Eight jacks in a rack patch panel need a tidy front that also holds their label. Positions in mm: x from the bezel's middle, y back from its foremost point, z up from the panel's lower edge.
- Sits on a wall 1.5 thick, front at y 9.5, flat from z 2.7 to 41. Powder coat on its two faces adds up to 0.15 to the thickness.
- Wall openings: 5 x 2.8 at x 0 and ±51, outer edges at z 5.7 and 38; 1.5 x 4.2 at x ±34, z 7.8.
- Jack faces 14.5 x 16.1, pitch 17, undersides at z 13.5, fronts at y 1. They swing in from behind, heads last.
- Screw heads 5.5 across, 2.4 high, on the wall at x ±71, z 32.
- Hooks 3.2 wide in front of the wall at x ±71, from z 3.5 to 11.7, reaching forward to y 5.85.
- Holds a card and a clear film, each 132 x 8 x 0.2, changeable by hand.
- Next bezels 142 away; unit height 44.45.
- Stays on until a tool frees it. UL 94 V-0, 0 to 50 °C.
- 90,000 a year.

The jacks bear on the wall behind, so this piece only has to stay put and look straight. It is injection-moulded in ABS V-0, 141.6 mm long, which leaves 0.4 mm at each seam.

Windows of 14.9 x 16.5 mm clear the faces by at least 0.15 mm a side. A 27 degree ramp behind each head lets the jack's nose swing in.

Two rigid pegs locate the bezel, so the six snap legs take no sideways push. The legs are 1.05 mm thick at the root and bend 0.5 mm. The shorter, lower ones strain 1.5 x 1.05 x 0.5 / 7.25² = 1.5%. Their catch faces lean only 17 degrees, so they hold until a screwdriver, through notches in the lower rim, lifts them.

Ribs and end walls stop on the wall's flat, 3.5 mm in from the edges. The end walls end at z 30, clear of the screw heads.

Three lips trap the card and film, and a nail notch reaches behind them. The upper barbs are formed through the label recess, the lower ones by a slide.

The model, in CadQuery:

```python
"""Bezel."""

from math import radians, tan
import cadquery as cq

HEIGHT = 43.65
MID = HEIGHT / 2
PLAY = 0.15  # on each side of a fit
BANK, PORTS, PITCH = 142, 8, 17
PORT_W, PORT_H, PORT_Z = 14.9, 16.5, 21.6
LEAD_Y, LEAD_SLOPE = 1, 27  # a ramp behind each window's head lets the jack's nose swing in
SHEET = 1.5
WEB_FRONT = 9.5
WEB_BACK = WEB_FRONT + SHEET
PEG_Z = 7.8
DRAFT = 1
SKIN = 2.3
RIM = 1.5
RIB = 1.3
SEAM_GAP, EDGE_R, INNER_R = 0.4, 0.7, 0.5
LAND, LAND_BACK = 2.3, 4.3  # the flat border, behind the crown
CROWN_H, CROWN_SAG, CROWN_R = 40.2, 1.4, 1
RIB_ROOT, RIB_END, RIB_L = 2.1, 3.5, 4.5  # ribs seat on the web's flat, this far from the panel's edges
END_WALL_Z = 30
RIB_X, PEG_H, PEG_L = 2 * PITCH, 4.1, 2.5  # rigid pegs locate a bezel
LEG_ROOT, LEG_TIP, BARB, LEG_NOSE = 1.05, 0.9, 0.65, 1.2
BEZEL_LEGS, BEZEL_LEG_Z, BEZEL_LEG_W = (-3 * PITCH, 0, 3 * PITCH), 16, 4.6
CATCH, CATCH_RAMP, BARB_L = WEB_BACK + 0.05, 0.2, 2.2  # a steep ramp, which draws the bezel tight and stays locked
PLINTH = LAND + RIM  # the lower legs stand on this
LABEL_L = 132
LABEL_H = 8
LABEL_PLAY = 0.25
LABEL_Y, LABEL_Z, LABEL_TILT = 2.05, 35.3, 6.5  # floor of the recess, leaning with the crown
LIP_W, LIP_REACH, LIP_GAP = 3.5, 1.4, 0.55
NAIL_NOTCH, NAIL_Z = (8, 2.8), 39.7  # reaches behind the label's upper edge
LABEL_SEAT = cq.Plane((0, LABEL_Y, LABEL_Z), (1, 0, 0), (0, -1, tan(radians(LABEL_TILT))))


def across(y):
    """A workplane parallel to the panel, looking forward, with its origin at mid-height."""
    return cq.Workplane("XZ", origin=(0, y, MID))


def backward(y):
    """A workplane parallel to the panel, looking back, with its origin at mid-height."""
    return cq.Workplane(cq.Plane((0, y, MID), (-1, 0, 0), (0, 1, 0)))


def along_y(outlines, amount):
    """Extrude the outlines on a tilted workplane straight along Y."""
    direction = cq.Vector(0, amount, 0)
    return outlines.newObject([cq.Solid.extrudeLinear(wire, [], direction) for wire in outlines.vals()])


def crown(apex, land, height):
    """The raised, curved band that runs along the bezel, with flanks at 45 degrees."""
    shoulder = apex + CROWN_SAG
    half = height / 2 - (land - shoulder)
    return (
        cq.Workplane("YZ", origin=(-BANK, 0, MID))
        .moveTo(shoulder, -half)
        .threePointArc((apex, 0), (shoulder, half))
        .lineTo(land, height / 2)
        .lineTo(land, -height / 2)
        .close()
        .extrude(2 * BANK)
        .edges("|X")
        .edges("<Y")
        .fillet(CROWN_R)
    )


def snap_leg(root, catch, ramp, tip, width):
    """A leg from y = root to tip, with its barb toward +z. Its nose narrows, so that it can leave its hole askew."""
    crest, foot = catch + ramp, root - 0.2
    lean = (catch - root) * tan(radians(DRAFT))
    low, high = -lean - LEG_ROOT - 1.5 * INNER_R, -lean + 1.5 * INNER_R
    side = [
        (foot, low), (root, low), (root, -lean - LEG_ROOT), (tip, -LEG_TIP), (tip, -0.3), (crest + 0.3, BARB),
        (crest, BARB), (catch, 0), (root, -lean), (root, high), (foot, high),
    ]
    leg = (
        cq.Workplane("YZ", origin=(-width / 2, 0, 0))
        .polyline(side)
        .close()
        .extrude(width)
        .edges(cq.selectors.BoxSelector(
            (-width, root - 0.1, -lean - LEG_ROOT - 0.1), (width, root + 0.1, -lean + 0.1)
        ))
        .fillet(INNER_R)
    )
    half = [(width / 2, foot), (width / 2 - lean, catch), (width / 2 - lean - LEG_NOSE, tip)]
    plan = (
        cq.Workplane("XY", origin=(0, 0, -width))
        .polyline(half + [(-x, y) for x, y in reversed(half)])
        .close()
        .extrude(2 * width)
    )
    return leg.intersect(plan)


def bezel_leg(root):
    return snap_leg(root, CATCH, CATCH_RAMP, CATCH + BARB_L, BEZEL_LEG_W)


def face_openings():
    """Out through the face: the room in front of each upper barb, behind the label, and the nail notch."""
    flare = CATCH * tan(radians(DRAFT))
    rooms = (
        backward(0)
        .pushPoints([(x, BEZEL_LEG_Z + 0.5) for x in BEZEL_LEGS])
        .rect(BEZEL_LEG_W + 2 * flare, 1 + 2 * flare)
        .extrude(CATCH, taper=DRAFT)
    )
    flare = LAND_BACK * tan(radians(DRAFT))
    notch_w, notch_h = NAIL_NOTCH
    back = cq.Sketch().rect(notch_w, notch_h).vertices().fillet(INNER_R)
    front = cq.Sketch().rect(notch_w + 2 * flare, notch_h + 2 * flare).vertices().fillet(INNER_R + flare)
    notch = (
        cq.Workplane("XZ", origin=(0, LAND_BACK, NAIL_Z))
        .placeSketch(back, front.moved(cq.Location(cq.Vector(0, 0, LAND_BACK))))
        .loft(ruled=True)
    )
    return rooms.union(notch)


def lead_in():
    """A wedge of room behind the head of a window."""
    head, rise = PORT_Z + PORT_H / 2, SKIN * tan(radians(LEAD_SLOPE))
    return (
        cq.Workplane("YZ", origin=(-PORT_W / 2, 0, 0))
        .polyline([(LEAD_Y, head), (LEAD_Y + SKIN, head - rise), (LEAD_Y + SKIN, head + rise)])
        .close()
        .extrude(PORT_W)
    )


def lips(offset=0):
    """Where the bezel overlaps its label: a tab at each end, and one under the middle."""
    seat = cq.Workplane(LABEL_SEAT).workplane(offset=offset)
    end = (LABEL_L + 2 * LABEL_PLAY - LIP_REACH) / 2
    middle = seat.pushPoints([(0, -LABEL_H / 2 - LABEL_PLAY + LIP_REACH / 2)]).rect(LIP_W, LIP_REACH)
    return seat.pushPoints([(-end, 0), (end, 0)]).rect(LIP_REACH, LIP_W).add(middle)


def lip_openings():
    """The room behind the lips, for the steel that forms them."""
    return along_y(lips(LIP_GAP), SKIN)


length = BANK - SEAM_GAP
bezel = (
    across(WEB_FRONT)
    .rect(length, HEIGHT)
    .extrude(WEB_FRONT - LAND, taper=DRAFT)
    .faces("<Y")
    .edges("<Z or >Z")
    .fillet(EDGE_R)
    .union(crown(0, LAND, CROWN_H))
    .intersect(across(WEB_FRONT).rect(length, 2 * HEIGHT).extrude(WEB_FRONT + 1, taper=DRAFT))
)

# cored out from behind
core = (
    across(WEB_FRONT)
    .rect(2 * BANK, HEIGHT - 2 * RIM)
    .extrude(WEB_FRONT - LAND_BACK, taper=DRAFT)
    .faces("<Y")
    .edges("<Z or >Z")
    .fillet(INNER_R)
)
bezel = bezel.cut(core).cut(crown(SKIN, LAND_BACK, CROWN_H - RIM))

# a wall beside each outer port and four ribs seat on the web; the lower ribs carry pegs
wall_x = ((PORTS - 1) * PITCH + PORT_W + RIM + PLAY) / 2
ribs = (
    backward(RIB_ROOT)
    .pushPoints([(x, RIB_END - MID) for x in (-wall_x, wall_x)])
    .rect(RIM, END_WALL_Z - RIB_END, centered=(True, False))
    .pushPoints([(x, PEG_Z - MID) for x in (-RIB_X, RIB_X)])
    .rect(RIB, 2 * (PEG_Z - RIB_END))
    .pushPoints([(x, MID - RIB_END - RIB_L / 2) for x in (-RIB_X, RIB_X)])
    .rect(RIB, RIB_L)
    .extrude(WEB_FRONT - RIB_ROOT, taper=DRAFT / 2)
)
pegs = (
    backward(RIB_ROOT)
    .pushPoints([(x, PEG_Z - MID) for x in (-RIB_X, RIB_X)])
    .rect(RIB, PEG_H)
    .extrude(WEB_FRONT + PEG_L - RIB_ROOT, taper=DRAFT / 2)
    .faces(">Y")
    .edges("<Z or >Z")
    .chamfer(0.8)
)
bezel = bezel.union(ribs).union(pegs)

# windows
flare = LAND_BACK * tan(radians(DRAFT / 2))
port_xs = [(k - (PORTS - 1) / 2) * PITCH for k in range(PORTS)]
windows = (
    backward(LEAD_Y + SKIN - LAND_BACK)
    .pushPoints([(x, PORT_Z - MID) for x in port_xs])
    .rect(PORT_W + 2 * flare, PORT_H + 2 * flare)
    .extrude(LAND_BACK, taper=DRAFT / 2)
)
bezel = bezel.cut(windows)
for x in port_xs:
    bezel = bezel.cut(lead_in().translate((x, 0, 0)))

# label recess
label = cq.Workplane(LABEL_SEAT).rect(LABEL_L + 2 * LABEL_PLAY, LABEL_H + 2 * LABEL_PLAY)
recess = along_y(label, -SKIN).cut(along_y(lips(), -SKIN))
bezel = bezel.cut(recess).cut(lip_openings())

# upper legs
upper_leg = bezel_leg(LABEL_Y + 0.8)
for x in BEZEL_LEGS:
    bezel = bezel.union(upper_leg.translate((x, 0, MID + BEZEL_LEG_Z)))
bezel = bezel.cut(face_openings())

# lower legs on plinths, each over a notch in the rim for a screwdriver
plinth_h = MID - BEZEL_LEG_Z
plinths = (
    across(PLINTH)
    .pushPoints([(x, -BEZEL_LEG_Z + 2 * LEG_ROOT - plinth_h / 2) for x in BEZEL_LEGS])
    .rect(BEZEL_LEG_W, plinth_h)
    .extrude(RIM)
)
notches = (
    cq.Workplane("XY")
    .pushPoints([(x, PLINTH + WEB_FRONT / 2) for x in BEZEL_LEGS])
    .rect(BEZEL_LEG_W, WEB_FRONT)
    .extrude(MID - BEZEL_LEG_Z)
)
bezel = bezel.union(plinths).cut(notches)
lower_leg = bezel_leg(PLINTH).rotate((0, 0, 0), (0, 1, 0), 180)
for x in BEZEL_LEGS:
    bezel = bezel.union(lower_leg.translate((x, 0, MID - BEZEL_LEG_Z)))

result = bezel
```
